The fixed core of a drone's outrunner motor holds the bearings and the stator. Heights are from the arm's top face, on the motor's axis.

- Four M3 screws, 19 mm between opposite holes, come up through the arm and stand 3 mm above it.
- Two bearings, 5 x 11 x 5, occupy z = 4 to 9 and 18.5 to 23.5. Their shields reach 9.6 mm diameter and lie 0.3 mm below the rings' faces.
- The stator has a 14 mm bore and sits from z = 7.5 to 22.5.
- A retaining screw, a shim and a rubber ring, 8 mm across, spin below the lower bearing.
- Three winding tails, 1.4 mm thick and 2.85 mm apart, come down 11.4 mm from the axis and leave outward at z = 1.75.
- Thrust of 40 N pulls up on the lower bearing; torque reaches 0.74 N m.
- The rotor's air gap is only 0.25 mm.
- The motor runs hot and needs air. 12,000 a year.

The air gap decides the process. Bearing seats and stator seat must share one axis, so the base is turned from bar, with the lower bearing seat and the stator seat held to 0.02 mm in position from the upper bearing seat. 7075 gives strong threads and a strong tube whose wall is only about 1.5 mm.

The bearing seats are 10.99 mm, a light press. Across 11 mm, 7075 outgrows bearing steel by 0.01 mm in about 80 K, which uses up that press in a hot motor, so retaining compound holds the outer rings too. Between them a land of 9.5 mm bore stops both outer rings and stays clear of the inner rings. It overlaps the shields' edge by 0.05 mm, but they lie 0.3 mm deeper. The lower bearing pushes up against it, so thrust passes into metal. A step at z = 7.5 locates the stator on its 13.96 mm tube, with room for adhesive.

The foot is 24.5 mm across and 3.5 mm thick, which gives the screws 3 mm of thread and keeps their tips inside. Four notches between the screws let air in, and one of them passes the winding tails. A recess of 11.6 mm clears the spinning retainer.

CAD program (CadQuery, mm):

```python
"""Motor base."""

from math import cos, radians, sin
import cadquery as cq

MOTOR_PCD = 19
LEAD_IN = 0.3
GLUE_GAP = 0.04
STATOR_Z = 7.5
STATOR_BORE = 14
FOOT_D, FOOT_T, FOOT_NOTCH_R, FOOT_NOTCH_AT, COLUMN_D = 24.5, 3.5, 4.5, 13, 15
BEARING_D = 11
BEARING_W = 5
BEARING_SEAT = BEARING_D - 0.01
LOWER_BEARING_Z, TUBE_TOP, LAND_D, RECESS_D = 4, 23.5, 9.5, 11.6
UPPER_BEARING_Z = TUBE_TOP - BEARING_W
CORNERS = [(1, -1), (-1, -1), (-1, 1), (1, 1)]


def four_corners(x, y):
    return [(sx * x, sy * y) for sx, sy in CORNERS]


MOTOR_HOLES = four_corners(MOTOR_PCD / 2 * cos(radians(45)), MOTOR_PCD / 2 * sin(radians(45)))


def section(*points):
    """A half section, radius and height, to be revolved about z."""
    return cq.Workplane("XZ").polyline(points).close()


tube, seat = (STATOR_BORE - GLUE_GAP) / 2, BEARING_SEAT / 2
base = section(
    (RECESS_D / 2, 0), (FOOT_D / 2, 0), (FOOT_D / 2, FOOT_T), (COLUMN_D / 2, FOOT_T), (COLUMN_D / 2, STATOR_Z),
    (tube, STATOR_Z), (tube, TUBE_TOP - LEAD_IN), (tube - LEAD_IN, TUBE_TOP),
    (seat + LEAD_IN, TUBE_TOP), (seat, TUBE_TOP - LEAD_IN), (seat, UPPER_BEARING_Z), (LAND_D / 2, UPPER_BEARING_Z),
    (LAND_D / 2, LOWER_BEARING_Z + BEARING_W), (seat, LOWER_BEARING_Z + BEARING_W),
    (seat, LOWER_BEARING_Z), (RECESS_D / 2, LOWER_BEARING_Z - LEAD_IN),
).revolve(360, (0, 0), (0, 1))

# ways for cooling air and the leads
notches = cq.Workplane("XY").polarArray(FOOT_NOTCH_AT, 0, 360, 4).circle(FOOT_NOTCH_R).extrude(FOOT_T)
holes = cq.Workplane("XY").pushPoints(MOTOR_HOLES).circle(1.5).extrude(FOOT_T)

result = base.cut(notches).cut(holes)
```
